- The glossy upper half of a ball-shaped camera head, 80 mm across; the first thing a buyer sees and a hand grasps. The robot weighs 0.3 kg, so lifting puts 3 N on it.
- Datum: the head's centre, z up, front at -y, mm.
- Lower shell: rim at z 0, radius 40, with a standing lip 1.2 high and 39.05 in outer radius.
- Hooks on that shell: four, at x ±22.5, y ±23.5, about 3 wide. Their barbs point away from the middle in y, and hold at z -2.8. The barbs' backs slope, so that they let go when the dome is prised.
- Notch in that shell's rim at the back, 6.4 wide and 0.7 deep: it clears the dome's gate and takes a blade.
- Trim ring, glued in at the front: 33 wide at z 0, narrowing 2.5 degrees a side upward, with a round upper end at y -7.8. Its side flanges lie inside at radius 38.05.
- Tilting face inside: a band of a ball of radius 36.5, within x ±15.4, which turns about the x axis.
- Must come off for service. 50,000 a year.

Gloss and snap tabs both point to ABS, moulded against a polished cavity. The wall runs from radius 40 to 38.1, which seats the trim ring's flanges and leaves 1.6 over the tilting face.

The ring's outline narrows upward, so I make the opening an upright slot with the same taper. The core then forms it on its way down and no slide marks the polished front. A small ledge inside, 8 wide, supports the ring's upper end. Above that ledge the core can't reach the opening's end, so the cavity forms it, and there the taper would be an undercut of 0.08 that scuffs the polished edge. So the end wall above the ledge leans 1 degree the other way; the seam to the ring opens from 0.1 to 0.25 there.

Round the rim a recess fits over the lower shell's lip with 0.1 to spare. Four tabs hang from the wall on ribs, each 6.3 wide and 0.9 thick at the foot, with a 3.7 mm window for a barb. The strip under each window is 2.2 high and carries under 1 N when the robot is lifted. Two slides below the rim form the windows.

Tabs 1.2 thick, with 0.6 degrees of draft a side, would be too much for a polished wall: their ribs would be 1.3 to 1.8 where they meet its 1.9, and sink marks would show in the gloss. So tabs and ribs are 0.9 at the foot, with 0.25 degrees of draft a side; no root is over 1.15, 60% of the wall. The strips' hardest load is not lifting but snapping the dome on, with some 55 N or 14 N a tab: in strips 1.6 high that would be 34 MPa, too near ABS's yield at about 40, and prising can put more on them. So the tabs reach down to z -5, which makes the strips 2.2 high and brings this to 18 MPa. Prising must be tried on the first mouldings. The ledge thickens the crown to 3, so its back edge follows the opening's round end, from y -6.5 in the middle to -7 at x ±4; that leaves it a root of about 1.1 all along, where a straight edge at -4.5 would leave over 3.

CAD program (FreeCAD, mm):

```python
"""Dome. It snaps onto the lower head shell with the bezel (the trim ring) glued into it, and is prised off at the notch in that shell's rim behind."""

import math
import FreeCAD as App
import Part
from FreeCAD import Vector

draft, fine_draft = 1, 0.6
seam = 0.1
hook_play = 0.1
head_r = 40
head_in_r = 38.1
lip_r, lip_h = 39.05, 1.2
head_floor = -13
opening_w = 33.2
opening_end_y = -22.6
opening_lean = 2.5
ledge_w, ledge_y, ledge_r = 8, (-9, -4.5), 37  # the dome's ledge under the bezel's upper end
ledge_end_r, ledge_back_r = 14.94, 16  # of the opening's end above the ledge, and of the ledge's back edge, both at z 34
dome_hook_x = 22.5
dome_hook_y = 23.5
dome_catch_z = -2.8
tab_w, tab_t, tab_end_z, tab_window_w = 6.3, 0.9, -5, 3.7  # the dome's tabs, which these four hooks catch
tab_draft = 0.25  # keeps the ribs' roots within 60% of the polished wall


def lean(length, angle=draft):
    return abs(length) * math.tan(math.radians(angle))


def block(x, y, z, angle=0):
    """A block between the limits x and y at z[0], whose sides lean in toward z[1]."""
    (x0, x1), (y0, y1), (z0, z1) = x, y, z
    inset = lean(z1 - z0, angle)
    # A wedge narrows along its y axis, which is then turned upright
    wedge = Part.makeWedge(x0, z0, -y1, -y1 + inset, x0 + inset,
                           x1, z1, -y0, -y0 - inset, x1 - inset)
    return wedge.rotated(Vector(0, 0, 0), Vector(1, 0, 0), 90)


def half_turn(*solids):
    """The solids, and their copies on the other side and end of the body."""
    return [*solids, *(s.rotated(Vector(0, 0, 0), Vector(0, 0, 1), 180) for s in solids)]


def four_corners(solid):
    """The solid, and its mirror images across both upright middle planes."""
    return half_turn(solid, solid.mirror(Vector(0, 0, 0), Vector(1, 0, 0)))


def catch_y(length):
    """Where the face stands that a hook of that length catches."""
    return lean(length, fine_draft) + hook_play


def dome_opening():
    """The face's opening in the dome: a slot that narrows toward the crown."""
    high = head_r + 2
    r = opening_w / 2
    top_r = r - lean(high, opening_lean)
    end = Part.makeCone(r, top_r, high, Vector(0, opening_end_y, 0), Vector(0, 0, 1), 180)
    section = Part.makePolygon([
        Vector(-r, opening_end_y, 0),
        Vector(r, opening_end_y, 0),
        Vector(top_r, opening_end_y, high),
        Vector(-top_r, opening_end_y, high),
        Vector(-r, opening_end_y, 0),
    ])
    return end.fuse(Part.Face(section).extrude(Vector(0, -30, 0)))


def tab_window(reach):
    """The window in the dome's left rear tab, drawn outward to reach."""
    return block((dome_hook_x - tab_window_w / 2, dome_hook_x + tab_window_w / 2), (dome_hook_y - 1, reach), (dome_catch_z, 0))


def ledge_plan():
    return block((-ledge_w / 2, ledge_w / 2), ledge_y, (head_r - 6, head_r + 1))


def round_end(r):
    """A round plug about the axis of the opening's end, of radius r at the foot of the ledge's plan. It widens upward, for draft."""
    return Part.makeCone(r, r + lean(7), 7, Vector(0, opening_end_y, head_r - 6))


dome = Part.makeSphere(head_r, Vector(0, 0, 0), Vector(0, 0, 1), 0, 90, 360)
dome = dome.cut(Part.makeSphere(head_in_r))
dome = dome.cut(Part.makeCylinder(lip_r + seam, lip_h + 0.2 + 1, Vector(0, 0, -1)))
dome = dome.cut(dome_opening())

# Above the ledge the cavity forms the opening's end, so there it leans the other way
ledge_end = block((-ledge_w / 2, ledge_w / 2), ledge_y, (head_r - 6, head_r + 1), -draft)
dome = dome.cut(ledge_end.common(round_end(ledge_end_r)))
ledge = ledge_plan().common(round_end(ledge_back_r)).common(Part.makeSphere(head_in_r))
ledge = ledge.cut(Part.makeSphere(ledge_r))
dome = dome.fuse(ledge)

# Tabs, each on a rib from the wall
y = dome_hook_y + catch_y(dome_catch_z - head_floor)
rib = block((dome_hook_x - tab_w / 2, head_r), (y, y + tab_t), (tab_end_z, head_r), -tab_draft)
rib = rib.common(Part.makeSphere(head_in_r + 0.8))
rib = rib.cut(block((dome_hook_x + tab_w / 2, head_r), (0, head_r), (tab_end_z - 1, lip_h + 0.4), fine_draft))
rib = rib.cut(tab_window(head_r))
dome = dome.fuse(four_corners(rib)).removeSplitter()

result = dome
Part.show(result)
```
